Design the piece that joins a hydraulic motor to the frame of a slewing grapple and keeps the drive pinion in mesh. Heights count up from the motor's flange face, on the shaft axis.

- Motor: SAE A flange, spigot 82.5 mm by 8 mm high, two M12 screws 106.4 mm apart.
- Bearing for the pinion: outer ring 62 mm, from 12.5 to 34.5 mm. The pinion's 47 mm neck carries on upward.
- Frame plate: underside at 25 mm, top at 37 mm, with a 72 mm bore and M12 threads above the motor's holes.
- An upright frame plate stands 49.5 mm to one side, with a weld in its top corner. A cover leaves 54 mm on the other side and 75 mm towards each screw.

The bearing carries up to 18 kN sideways. It sits behind a cover, but damp gets in. 120 a year.

Mesh and bearing life depend on three diameters sharing one axis: motor spigot, bearing seat and frame bore. A welded-in seat would distort, so this is a separate block, sawn from S355 flat bar, milled and blackened. Spigot and bearing seats are cut in one setting, and the pilot is centred on them in a second.

The block is 136 × 90 × 25 mm. Its pilot, 71.95 mm across, fills the frame plate's bore with 0.05 mm of play and takes the side load off the two screws. The pilot's height also houses the upper part of the bearing, with 5 mm of wall round it.

A lip 2.5 mm thick stops the bearing at the top. Its 56 mm opening clears the pinion's neck. A circlip groove holds the bearing from below. The two long upper edges are chamfered by 4 mm, so that the block seats flat beside the frame's weld. The screws pass through 13.5 mm holes into the frame plate.

The recess for the motor's spigot is 8.5 mm deep. At 8 mm, the same as the spigot's height, the spigot could touch bottom before the flange seats; the extra 0.5 mm still leaves 1.85 mm below the circlip groove. The recess is bored 82.55 mm H7, because an SAE A spigot can measure 82.55 mm and would not enter a bore of 82.5 mm.

The model, in CadQuery:

```python
"""Motor seat. Holds the motor's SAE A spigot and the pinion's bearing in line; its pilot in the top plate sets the mesh, and its chamfers clear the frame's weld"""

import cadquery as cq

M6 = (6, 1)
M8 = (8, 1.25)
M10 = (10, 1.5)
M12 = (12, 1.75)
CLEAR = {M6: 6.6, M8: 9, M10: 11, M12: 13.5}  # ISO 273 medium
LEAD = 0.5  # lead-in chamfer
TOP_T = 12
SEAT_L, SEAT_W, SEAT_T, SEAT_CHAMFER = 136, 90, 25, 4
SEAT_PILOT_D, SEAT_PLAY, SEAT_LIP_D = 72, 0.05, 56
SEAT_GROOVE_D = 65
SEAT_GROOVE_W = 2.15
RECESS_D, RECESS_DEEP = 82.55, 8.5  # H7, for the largest SAE A spigot; deeper than the spigot, so that the flange seats first
SPIGOT_H = 8
MOTOR_BOLT_X = 53.2
BEARING_D = 62
BEARING_W = 22
BEARING_INNER_W = 23
SHAFT_WASHER_T = 4
BEARING_SEAT_D = BEARING_D - 0.02
SEAT_H, INNER_RING_FROM = SEAT_T + TOP_T, SPIGOT_H + SHAFT_WASHER_T
BEARING_FROM = INNER_RING_FROM + (BEARING_INNER_W - BEARING_W) / 2
BEARING_TOP = BEARING_FROM + BEARING_W
MOTOR_BOLTS = [(-MOTOR_BOLT_X, 0), (MOTOR_BOLT_X, 0)]


def section(points):
    """A turned piece's half section through (diameter, z), for revolving about Z."""
    return cq.Workplane("XZ").polyline([(d / 2, z) for d, z in points]).close()


pilot = SEAT_PILOT_D - SEAT_PLAY
spigot = section(
    [(0, SEAT_T), (pilot, SEAT_T), (pilot, SEAT_H - 1), (pilot - 2, SEAT_H), (0, SEAT_H)]
).revolve(360, (0, 0, 0), (0, 1, 0))
bore = section(
    [(0, 0), (RECESS_D + 1, 0), (RECESS_D, LEAD), (RECESS_D, RECESS_DEEP), (BEARING_SEAT_D + 1, RECESS_DEEP), (BEARING_SEAT_D, RECESS_DEEP + LEAD),
     (BEARING_SEAT_D, BEARING_TOP), (SEAT_LIP_D, BEARING_TOP), (SEAT_LIP_D, SEAT_H), (0, SEAT_H)]
).revolve(360, (0, 0, 0), (0, 1, 0))
groove = cq.Workplane("XY", origin=(0, 0, BEARING_FROM)).circle(SEAT_GROOVE_D / 2).extrude(-SEAT_GROOVE_W)

seat = (
    cq.Workplane("XY")
    .box(SEAT_L, SEAT_W, SEAT_T, centered=(True, True, False))
    .edges("|X and >Z")
    .chamfer(SEAT_CHAMFER)
    .union(spigot)
    .cut(bore)
    .cut(groove)
    .faces(">Z")
    .workplane(origin=(0, 0, 0))
    .pushPoints(MOTOR_BOLTS)
    .hole(CLEAR[M12])
)

result = seat
```
